A robot hand's thumb swings in an open recess at the side of the palm. Please design the lining that hides the drive and wiring around it.

Datum: the thumb's upright shaft, 8 mm thick, and the top of the bearing block under the recess. The thumb's root turns about the shaft with a radius of 22 mm and fills the height from 2.5 to 42.5 mm. The upper bearing arm starts at 45 mm. On the side toward the palm's middle, 36 mm from the shaft, stands a flat metal spine with two M2 threads at heights 9.5 and 35.5 mm, both 4 mm nearer the palm's face than the shaft. The thumb's cable rises through the roof 9 mm outward of the shaft and 10 mm toward the palm's face; its plug is 5.7 mm across the corners and stays on. The palm's covers close round the mouth and come off separately. It carries no load. Twenty a year, in a dry lab.

Only 2.5 mm is free above and below the thumb's root, and the liner must share that with two gaps. Floor and roof are therefore 1.6 mm thick, which leaves 0.5 mm to the thumb and 0.4 mm to the bearing arms.

It is a box open to the front and to the side, with a large radius in its rear corner. I print it in PA12 powder: thin walls in one piece, no mould for twenty a year, and a dark finish afterwards. The back wall stands 22.7 mm behind the shaft, just clear of the 22 mm sweep.

The wall toward the spine is 1.7 mm thick and lies flat on the metal, held by two countersunk M2 screws whose heads stay out of the thumb's way. The shaft passes through 9 mm holes in floor and roof. A 6.5 mm hole lets the cable's plug through. All free edges follow the covers' inner shape 0.7 mm behind it, so the covers close without touching.

The model, in CadQuery:

```python
"""Recess liner, drawn in the hand's frame: the thumb's shaft stands at x = 45.5, y = -4.5, and the top of the bearing block is at z = 120.5.
+x points outward, -y toward the palm's face."""

import cadquery as cq

PALM_Z = 100
SKIN_ROWS = [(100, 59.5, 24), (115, 61, 24), (130, 62.5, 24), (145, 64, 24), (160, 65.5, 24), (175, 67, 24), (190, 68, 24),
             (205, 68.5, 24), (220, 68.5, 23.2), (235, 67.5, 19.2), (250, 66, 15.2)]  # height, half width, half depth
SKIN_R, COVER_WALL, COVER_FACE = 9, 2.2, 3
RECESS_X = 11.2
RECESS_FOOT = 122.5
RECESS_TOP = 163.5
RECESS_BACK = 18.2
LINER_WALL = 1.6
LINER_SCREWS = [(-8.5, 130), (-8.5, 156)]
SPINE_TOP = 173.5
SWIVEL_X = 45.5
SWIVEL_Y = -4.5
SWIVEL_SHAFT_D = 8
SWIVEL_ARM_TOP = SPINE_TOP - PALM_Z
SUNK_HEAD = {1.6: (3, 0.9), 2: (4.48, 1.3), 5: (11.2, 3)}


def window(x0, x1, y0, y1, z, radius):
    outline = cq.Wire.makePolygon([cq.Vector(x0, y0, z), cq.Vector(x1, y0, z), cq.Vector(x1, y1, z), cq.Vector(x0, y1, z)], close=True)
    return outline.fillet2D(radius, outline.Vertices())


def palm_skin(inset=0.0):
    """The palm's outer body or, with an inset, the room inside the covers."""
    face = inset and inset + COVER_FACE - COVER_WALL
    rows = [(z - bool(inset) * (z == PALM_Z), w, d) for z, w, d in SKIN_ROWS]
    return cq.Solid.makeLoft([window(inset - w, w - inset, face - d, d - inset, z, SKIN_R - inset) for z, w, d in rows])


THUMB_CABLE_HOLE, THUMB_CABLE_HOLE_D = (54.5, -14.5), 6.5  # passes the cable's JST SH plug, 5.7 across its corners

left, back = RECESS_X - LINER_WALL - 0.1, RECESS_BACK + LINER_WALL
recess = (
    cq.Workplane("XY", origin=(RECESS_X, -40, RECESS_FOOT))
    .box(90 - RECESS_X, RECESS_BACK + 40, RECESS_TOP - RECESS_FOOT, centered=False)
    .edges("|Z and <X and >Y")
    .fillet(10)
)
liner = (
    cq.Workplane("XY", origin=(left, -40, RECESS_FOOT - LINER_WALL))
    .box(90 - left, back + 40, RECESS_TOP - RECESS_FOOT + 2 * LINER_WALL, centered=False)
    .edges("|Z and <X and >Y")
    .fillet(10 + LINER_WALL)
    .cut(recess)
    .intersect(cq.Workplane(obj=palm_skin(COVER_WALL + 0.7)))
)
liner = (
    liner.copyWorkplane(cq.Workplane("XY", origin=(0, 0, SPINE_TOP)))
    .pushPoints([(SWIVEL_X, SWIVEL_Y)])
    .hole(SWIVEL_SHAFT_D + 1, SWIVEL_ARM_TOP)
)
liner = (
    liner.copyWorkplane(cq.Workplane("XY", origin=(0, 0, RECESS_TOP + 2 * LINER_WALL)))
    .pushPoints([THUMB_CABLE_HOLE])
    .hole(THUMB_CABLE_HOLE_D, 2 * LINER_WALL)
)
liner = (
    liner.copyWorkplane(cq.Workplane("YZ", origin=(RECESS_X, 0, 0)))
    .pushPoints(LINER_SCREWS)
    .cskHole(2.2, SUNK_HEAD[2][0], 90, depth=3)
)

result = liner
```
